- Side lid of the camera housing on a robot's mast. The zoom camera hangs on it, so that both come out together.
- Datum: the housing's tilt axis; x forward, y up, in mm.
- Outline of the open side, with corner radii: (-48, -27, R7), (48, -27, R7), (48, 37, R7), (26, 45, R20), (-10, 45, R10), (-20, 53, R8), (-48, 53, R7).
- Housing threads: M3 at (±42, -21) and (±42, 33).
- Camera threads: M3, 6 mm deep, at (±25, -5) and (±25, 17). The camera weighs 150 g.
- Outdoors, with the jolts of a tracked vehicle.
- 20 a year.

Housing and camera both have flat faces here, so a flat sheet is enough. It is set in sealant on the housing against the rain. The four camera holes lead inside, so their screws get sealant under the heads too. I cut it by laser from 5052-H32, with the housing's outline and all eight holes in one pass, so the camera's place relative to the housing comes from one set-up.

The sheet is 2 mm thick. Even a jolt of 10 g makes only 0.15 x 98 = 15 N on four screws. An M3 x 6 screw then reaches 4 mm into the camera's 6 mm threads and cannot touch bottom.

All holes are 3.4 mm. That play lets the camera be lined up with its window before the screws are tightened. The lid is anodised black.

The part in build123d (millimetres):

```python
"""Camera lid."""

import math
from build123d import *

CLEARANCE = {2: 2.4, 2.5: 2.9, 3: 3.4, 4: 4.5, 5: 5.5, 6: 6.6, 8: 9, 12: 12.5}
COVER_T = 2
CAMERA_BOX = (96, 66, 48)
CAMERA_LIFT = 6
CAMERA_ROOF = ((48, 37, 7), (26, 45, 20), (-10, 45, 10), (-20, 53, 8), (-48, 53, 7))  # it slopes over the lens and has a hump at the rear
Z = Vector(0, 0, 1)
SIDES = {-1: "left", 1: "right"}


def sin(degrees):
    return math.sin(math.radians(degrees))


def cos(degrees):
    return math.cos(math.radians(degrees))


CUT = Mode.SUBTRACT


def outline(points, z=0, r=0):
    """A flat shape through (x, y) or (x, y, corner radius)."""
    corners, edges = [], []
    for before, p, after in zip((points[-1], *points), points, (*points[1:], points[0])):
        here, radius = Vector(p[0], p[1], z), p[2] if len(p) > 2 else r
        a, b = ((Vector(q[0], q[1], z) - here).normalized() for q in (before, after))
        half = a.get_angle(b) / 2
        reach = radius * cos(half) / sin(half)
        corners.append((here + a * reach, here + (a + b).normalized() * (radius / sin(half) - radius) if radius else None, here + b * reach))
    for (start, middle, end), following in zip(corners, (*corners[1:], corners[0])):
        if middle is not None:
            edges.append(Edge.make_three_point_arc(start, middle, end))
        if (end - following[0]).length > 1e-6:
            edges.append(Edge.make_line(end, following[0]))
    face = Face(Wire(edges))
    return face if face.normal_at().Z > 0 else -face


def slab(points, z0, z1, r=0, mode=Mode.ADD):
    extrude(outline(points, z0, r), z1 - z0, dir=Z, mode=mode)


def rod(d, z0, z1, places=((0, 0),), mode=Mode.ADD):
    """Round features along the z of each place."""
    with Locations(*places), Locations((0, 0, (z0 + z1) / 2)):
        Cylinder(d / 2, abs(z1 - z0), mode=mode)


def bore(d, z0, z1, places=((0, 0),)):
    rod(d, z0, z1, places, CUT)


def corners(w, h=None, centre=(0, 0)):
    return [(centre[0] + x * w / 2, centre[1] + y * (h or w) / 2) for x in (-1, 1) for y in (-1, 1)]


CAMERA_SHAPE = (*[(side * CAMERA_BOX[0] / 2, CAMERA_LIFT - CAMERA_BOX[1] / 2, 7) for side in SIDES], *CAMERA_ROOF)
CAMERA_LID_SCREWS = corners(CAMERA_BOX[0] - 12, CAMERA_BOX[1] - 12, (0, CAMERA_LIFT))
CAMERA_SCREWS = corners(50, 22, (0, CAMERA_LIFT))

with BuildPart() as lid:
    slab(CAMERA_SHAPE, 0, COVER_T)
    bore(CLEARANCE[3], 0, COVER_T, CAMERA_LID_SCREWS + CAMERA_SCREWS)

result = lid.part
```
